When a panel doesn't cover a whole suction bar, open cells let air in and the vacuum fails. A layer between the bar and its foam pad must limit that leak.

- The foam pad is 130 mm wide and 448 mm long. The bar with its end caps is flat below and about 450 mm long.
- Its sole has 64 holes of 8 mm, in 4 columns and 16 rows at 26 mm pitch, centred. The foam has a 16 mm cell under each.
- Two further 10 mm openings lie on the centreline, 56 and 81 mm from one end of the 448 mm. They must be sealed.
- The ejector moves 360 l/min freely and about 120 l/min at 0.5 bar of vacuum.
- With 8 cells open, 0.5 bar must remain.
- The foam is glued on, and is peeled off when worn.
- Two per gripper: 600 a year.

Eight open cells may pass 120 l/min between them, so 15 each. At 0.5 bar of vacuum, air goes through a 1 mm hole at nearly the speed of sound, about 7.5 l/min. Eight such holes leak 60 l/min, half of what the ejector can move. A bare 8 mm hole would let in 64 times as much, and one alone would defeat it.

The part is a flat sheet with 64 holes of 1 mm, one centred on each cell. It has no holes on the centreline, so once glued it also seals the two 10 mm openings.

I chose 1.2 mm aluminium, laser cut and anodised. It stays flat as a backing when old foam is peeled off. At 130 × 448 mm it covers the bar and nearly all of the caps, and supports the foam to its ends; the corners have a 2 mm radius.

The model, in FreeCAD:

```python
"""Long restrictor."""

import FreeCAD as App
import Part
from FreeCAD import Vector

BAR_W = 130
LONG_BAR = 426
CELL_PITCH = 26
RESTRICTOR_T = 1.2
RESTRICTOR_D = 1
END_CAP_T = 11
CORNER_R = 2


def cells(length):
    count = int(length // CELL_PITCH)
    return [(CELL_PITCH * (i - 1.5), CELL_PITCH * (k - (count - 1) / 2)) for k in range(count) for i in range(4)]


def pad(length, thickness, hole):
    x, y = BAR_W / 2, length / 2 + END_CAP_T
    blank = Part.makeBox(2 * x, 2 * y, thickness, Vector(-x, -y, 0))
    upright = [e for e in blank.Edges if e.BoundBox.ZLength > thickness / 2]
    blank = blank.makeFillet(CORNER_R, upright)
    holes = [Part.makeCylinder(hole / 2, thickness + 2, Vector(cx, cy, -1)) for cx, cy in cells(length)]
    return blank.cut(holes)


result = pad(LONG_BAR, RESTRICTOR_T, RESTRICTOR_D)
Part.show(result)
```
